The front idler of a tracked robot slides to tension its track, and this piece links its M16 axle to the adjusting screw. Take the axle's normal position as zero; it moves 15 mm back and 8 forward in a slotted frame plate. Against that plate's inner face lies a fork 5 mm thick with an opening 30.5 mm high, closed 42 mm behind zero. An M8 screw comes from the front, level with the axle and 10 mm inside the slotted plate. The screw turns but doesn't travel: its tip stays 17.6 mm ahead of zero, and its collar begins at 46.6 mm. The axle is tightened to 90 N m from outside, where nobody can hold a nut. The track pulls with up to 1,260 N. Mud gets in; make 200 a year.

Nobody can reach a nut, so the block is the nut: an M16 thread runs right through its 20 mm thickness, and tightening the axle clamps the slotted plate. It is sawn from 304 flat bar, drilled and tapped.

At 30 mm high it slides in the fork with 0.5 mm of play. Its 56 mm length resists turning: 90 N m becomes about 1.6 kN at each end.

The block reaches 38 mm ahead of the axle. Fully forward, that leaves 0.6 mm to the screw's collar, and the tip stays 1.6 mm clear of the axle's thread. In the normal position the M8 engages 20 mm. Fully back it holds by only 5 mm, which will do because the track is slack there.

CAD program (CadQuery, mm):

```python
"""Tension block."""

import cadquery as cq

AXLE_THREAD = 16
BLOCK_T, BLOCK_H, BLOCK_BACK, BLOCK_FRONT = 20, 30, 18, 38
TENSION_SCREW = 8

result = (
    cq.Workplane("XY", origin=(0, -BLOCK_BACK, 0))
    .box(BLOCK_T, BLOCK_BACK + BLOCK_FRONT, BLOCK_H, centered=(True, False, True))
    .faces(">X")
    .workplane(origin=(0, 0, 0))
    .hole(AXLE_THREAD)  # M16: the block is the axle's nut
    .faces(">Y")
    .workplane(origin=(0, 0, 0))
    .hole(TENSION_SCREW, BLOCK_FRONT)
)
```
